The third wheel of a servo's gear train takes 141 N at its teeth at stall and hands 1.06 N·m to a coaxial 15-tooth pinion of module 0.4, shift +0.26, whose upper teeth are turned down to 6.1 mm. Its driver has 11 teeth of module 0.3, 20°, shift +0.32, on 9.2 mm centres, toothed from 6.9 to 11.2 mm above the deck; the ratio should be about 4.5. Space is tight: the output wheel turns below 8.5 mm, a bearing sits above 11.5 mm, and the 6.6 mm output hub stands 11.5 mm from this axis. Over the wheel's centre, a 5 mm pad on the cover comes down to 10.9 mm, with a bush face at 10.7 mm. Greased, about 260 rpm unloaded.

Fifty teeth give 4.55. A shift of −0.15 keeps the tip circle to 15.5 mm, which passes the output hub with about 0.4 mm to spare.

The teeth need width for 141 N, so the rim is 2.4 mm thick, from 8.8 to 11.2 mm. A flat disc of that thickness would run into the pad and bush at the centre. I dish the upper face, 13 mm across at the top and 11.4 mm at its floor, down to a 1.8 mm web. The web ends at 10.6 mm, 0.1 mm under the bush.

The web grips the pinion by its teeth in a broached hole. Fifteen flanks share 1.06 N·m, about 24 N each, so the fit does not rely on friction. The hole is countersunk below, where the pinion enters. The material is 16MnCr5, turned, broached and hobbed soft, then hardened.

The part in CadQuery (millimetres):

```python
"""Wheel 3. Its lower face is z = 0, 8.8 mm above the deck."""

from math import acos, cos, degrees, pi, radians, sin, tan
import cadquery as cq

EDGE = 0.15
FIT = 0.05


class Gear:
    def __init__(self, module, teeth, shift=0):
        self.module, self.teeth, self.shift = module, teeth, shift


WHEEL_3, PINION_3 = Gear(0.3, 50, -0.15), Gear(0.4, 15, 0.26)
PRESSURE_ANGLE, BACKLASH = 20, 0.012
DRUM_H = 5.3
WHEEL_3_T = 2.4
WEB_T = 1.8
DISH_D = 13
DISH_FLOOR_D = 11.4
LARGE_STUB_D = 6.1
LARGE_PILOT_D = 5.6
STUB_PRESS = 0.01


def polar(r, angle):
    return r * cos(radians(angle)), r * sin(radians(angle))


def tip_d(gear):
    return gear.module * (gear.teeth + 2 + 2 * gear.shift)


def root_d(gear):
    return gear.module * (gear.teeth - 2.5 + 2 * gear.shift)


def base_d(gear):
    return gear.module * gear.teeth * cos(radians(PRESSURE_ANGLE))


def half_tooth(gear, d):
    """Half the angle of an involute tooth on the circle d."""
    pressure, roll = radians(PRESSURE_ANGLE), acos(min(base_d(gear) / d, 1))
    thickness = gear.module * (pi / 2 + 2 * gear.shift * tan(pressure)) - BACKLASH
    return degrees(thickness / (gear.module * gear.teeth) + tan(pressure) - pressure - tan(roll) + roll)


def teeth(gear):
    """The outline of a spur gear, with a tooth on +x."""
    root, tip, pitch = root_d(gear), tip_d(gear), 360 / gear.teeth
    flank = [(d / 2, half_tooth(gear, d)) for d in (root, (2 * root + tip) / 3, tip)]
    outline = cq.Workplane("XY")
    for k in range(gear.teeth):
        rising, falling = ([polar(r, k * pitch + side * a) for r, a in flank] for side in (-1, 1))
        outline = outline.lineTo(*rising[0]) if k else outline.moveTo(*rising[0])
        outline = (
            outline.threePointArc(rising[1], rising[2])
            .lineTo(*falling[2])
            .threePointArc(falling[1], falling[0])
        )
    return outline.close()


def socket_points(pinion, pilot_d, stub_d):
    """The broached hole that grips a pinion's turned-down teeth."""
    points = []
    for k in range(pinion.teeth):
        for side, d in ((-1, pilot_d), (-1, stub_d), (0, stub_d), (1, stub_d), (1, pilot_d)):
            points.append(polar((d - STUB_PRESS) / 2, k * 360 / pinion.teeth + side * half_tooth(pinion, d)))
    return points


def socket(gear, pilot_d, stub_d):
    """What a wheel loses to its pinion: the toothed hole, countersunk on the lower face."""
    countersink = cq.Solid.makeCone(stub_d / 2 + FIT, pilot_d / 2 - EDGE, (stub_d - pilot_d) / 2 + EDGE + FIT)
    return (
        cq.Workplane("XY")
        .polyline(socket_points(gear, pilot_d, stub_d))
        .close()
        .extrude(DRUM_H)
        .union(cq.Workplane(obj=countersink))
    )


dish = cq.Solid.makeCone(DISH_FLOOR_D / 2, DISH_D / 2, WHEEL_3_T - WEB_T, pnt=cq.Vector(0, 0, WEB_T))

wheel = (
    teeth(WHEEL_3)
    .extrude(WHEEL_3_T)
    .cut(cq.Workplane(obj=dish))
    .cut(socket(PINION_3, LARGE_PILOT_D, LARGE_STUB_D))
)

result = wheel
```
